Under the front of a dollhouse sideboard an ornamental strip closes the space between the front legs and braces them; 3,000 are made a year. Datum is the cabinet's underside, at the middle of its front edge. The legs' inner faces are 79 mm apart and flat for about the first 7 mm down. A groove in the underside, 1.6 mm wide, 1.7 deep and 73 long with round ends, has its centre line 4.25 mm behind the front edge. The floor is 21 mm below. A 10 N push on a front foot presses that leg against the strip's end. The style is period furniture, and carved work is expected within a tight cost.

To brace the legs the strip has to touch both of them, so I make it 78.9 mm long, which leaves a 0.05 mm glue line at each end. It is 3 mm cherry. The ends are 7 mm deep to match the flats on the legs, and the lower edge falls to 10.5 mm near the middle, where a small notch breaks it.

A tongue, 70 x 1.5 x 1.5 mm, stands along the rear half of the top edge. The front half butts against the cabinet and hides the groove. The tongue's ends keep the cutter's 0.8 mm radius at the root, for which the groove is long enough.

Carving by hand would cost too much. A flower and leaves are cut with a pointed tool instead, as lines 0.9 mm wide and 0.4 deep. One depth throughout keeps it to a single tool and a short program.

The part in CadQuery (millimetres):

```python
"""Apron. Face on z = 0, top edge on y = 0.

In place y points up and z forward, and the face stands 2 mm behind the cabinet's front edge.
"""

import math

import cadquery as cq

FIT = 0.1  # room for glue
PANEL_T = 3  # thickness of the apron
HOUSING = 1.5  # height of the apron's tongue
HOUSING_R = 0.8  # what the cutter leaves at the root of the apron's tongue
LEG_X = 39.5
TONGUE_L, TONGUE_T = 70, 1.5  # along the rear of its top edge
APRON_END_H, APRON_MID_H, APRON_LOBE_R = 7, 10.6, 4
NOTCH_W, NOTCH_H, NOTCH_R = 6.5, 2.6, 1
CARVE_W, CARVE_DEPTH = 0.9, 0.4
FLOWER_DROP, FLOWER_R = 5, 1.7  # its heart, under the apron's top edge
CARVING = [  # right half, each cut an arc through three points
    [(1.8, -3), (2.6, -1.6), (4.4, -1)],  # petals
    [(5.6, -1.1), (6.9, -2.6), (6.2, -4.3)],
    [(6.2, -5.4), (6.7, -7.2), (5.2, -8.7)],
    [(11.4, -3.9), (12.4, -5.4), (11.2, -7.2)],
    [(7.8, -4.2), (11.5, -2.4), (16, -1.4)],  # leaves
    [(7.6, -5.6), (9, -6.6), (10.4, -7.9)],
    [(14, -4.6), (18, -3), (23, -1.9)],
    [(15, -5.5), (19, -6.1), (23, -7)],
    [(23.5, -4.2), (27.5, -2.8), (32, -2)],
    [(25, -5), (28.5, -5), (32, -5.6)],
    [(33, -2.6), (33.6, -3.8), (33.2, -5.2)]]
APRON_L = 2 * LEG_X - FIT


def apron_blank():
    right = [(TONGUE_L / 2, HOUSING), (TONGUE_L / 2, 0), (APRON_L / 2, 0), (APRON_L / 2, -APRON_END_H),
             (NOTCH_W / 2, -APRON_MID_H)]
    left = [(-x, y) for x, y in reversed(right)]
    notch = (0, NOTCH_H - APRON_MID_H)
    return (
        cq.Workplane("XY")
        .polyline([*right, notch, *left]).close()
        .extrude(-PANEL_T)
        .edges("|Z")
        .edges(cq.selectors.BoxSelector((-TONGUE_L / 2 - 1, -1, -PANEL_T), (TONGUE_L / 2 + 1, 1, 0)))
        .fillet(HOUSING_R)
        .edges("<Y").fillet(APRON_LOBE_R)
        .edges(cq.selectors.NearestToPointSelector((*notch, -PANEL_T / 2))).fillet(NOTCH_R)
    )


def ring(radius, angle=360):
    """A V-cut around the origin, counterclockwise from +x."""
    top, bottom = CARVE_W / 2, CARVE_W / 2 - CARVE_DEPTH
    return (
        cq.Workplane("XZ")
        .polyline([(radius - top, 0), (radius + top, 0),
                   (radius + bottom, -CARVE_DEPTH), (radius - bottom, -CARVE_DEPTH)]).close()
        .revolve(angle, (0, 0), (0, 1))
    )


def groove(start, through, end):
    """A V-cut along an arc, with round ends."""
    start, through, end = cq.Vector(start), cq.Vector(through), cq.Vector(end)
    if (through - start).cross(end - through).z < 0:
        start, end = end, start  # counterclockwise
    arc = cq.Edge.makeThreePointArc(start, through, end)
    centre, radius = arc.arcCenter(), arc.radius()
    first, last = [math.degrees(math.atan2(p.y - centre.y, p.x - centre.x)) for p in (start, end)]
    angle = (last - first) % 360

    round_end = (
        cq.Workplane("XZ")
        .polyline([(0, 0), (CARVE_W / 2, 0), (CARVE_W / 2 - CARVE_DEPTH, -CARVE_DEPTH), (0, -CARVE_DEPTH)]).close()
        .revolve(180, (0, 0), (0, 1))
    )
    return (
        ring(radius, angle)
        .union(round_end.rotate((0, 0, 0), (0, 0, 1), 180).translate((radius, 0, 0)))
        .union(round_end.translate((radius, 0, 0)).rotate((0, 0, 0), (0, 0, 1), angle))
        .rotate((0, 0, 0), (0, 0, 1), first)
        .translate((centre.x, centre.y, 0))
    )


rebate = (
    cq.Workplane("XY", origin=(0, 0, TONGUE_T - PANEL_T))
    .box(APRON_L, HOUSING, PANEL_T - TONGUE_T, centered=(True, False, False))
)
heart = ring(FLOWER_R).translate((0, -FLOWER_DROP, 0))

apron = apron_blank().cut(rebate).cut(heart)
for cut in CARVING:
    tool = groove(*cut)
    apron = apron.cut(tool).cut(tool.mirror("YZ"))

result = apron
```
